- This part joins a robot arm's round foot, 190 mm across, to the table of a machine-tending cart.
- Positions are from the foot's axis. The foot has four M8 screws on a 170 mm circle at 45°, which reach 9 mm below its underside.
- Two 8 mm dowels at (±60, 10) stay fixed in this part, 9 mm deep, and locate the foot.
- The table has M16 threads at (87, 87) and (−87, −87). Nothing may press on the table except this part and its two screws.
- The free area on the table is 240 mm square.
- The arm can tip the foot with 620 N m in any direction.
- Workshop air with coolant mist; 4,000 a year.

A flat plate does the whole job: laser cut from 6061-T6, then drilled, tapped and reamed. It is 10 mm thick, so the 9 mm of screw and dowel end inside it and nothing touches the table.

At 213 mm square it leaves about 10.5 mm of metal round each 17.5 mm hole for the M16 screws. Their heads clear the foot by 123 − 12 − 95 = 16 mm.

The worst tipping is across the diagonal with the table screws. With the foot's edge as the pivot, the two share 620 N m / 0.095 m, or 3.3 kN each, 38 mm outside the nearest foot screw. Across the 123 mm of plate left there, that bends it with 3300 × 38 / (123 × 10² / 6) = 61 MPa, which is low for this alloy.

The corners have a 20 mm radius, and the upper edge a 0.5 mm chamfer.

The part in CadQuery (millimetres):

```python
"""Arm plate."""

import cadquery as cq

LEAD_IN = 0.5
CLEARANCE = {3: 3.4, 4: 4.5, 5: 5.5, 6: 6.6, 8: 8.5, 16: 17.5}
PLATE_SIDE = 213
PLATE_T = 10
PLATE_CORNER = 20
TABLE_BOLT = 16
TABLE_BOLT_AT = 87
FOOT_BOLT_R = 85
FOOT_BOLT = 8
FOOT_DOWEL = 8
DOWEL_AT = (60, 10)


def foot_dowels():
    return [(side * DOWEL_AT[0], DOWEL_AT[1]) for side in (1, -1)]


def table_bolts():
    return [(TABLE_BOLT_AT, TABLE_BOLT_AT), (-TABLE_BOLT_AT, -TABLE_BOLT_AT)]


part = (
    cq.Workplane("XY")
    .rect(PLATE_SIDE, PLATE_SIDE)
    .extrude(PLATE_T)
    .edges("|Z")
    .fillet(PLATE_CORNER)
    .faces(">Z")
    .edges()
    .chamfer(LEAD_IN)
)

result = (
    part.faces(">Z")
    .workplane(origin=(0, 0, PLATE_T))
    .polarArray(FOOT_BOLT_R, 45, 360, 4)
    .hole(FOOT_BOLT)
    .pushPoints(foot_dowels())
    .hole(FOOT_DOWEL)
    .pushPoints(table_bolts())
    .hole(CLEARANCE[TABLE_BOLT])
)
```
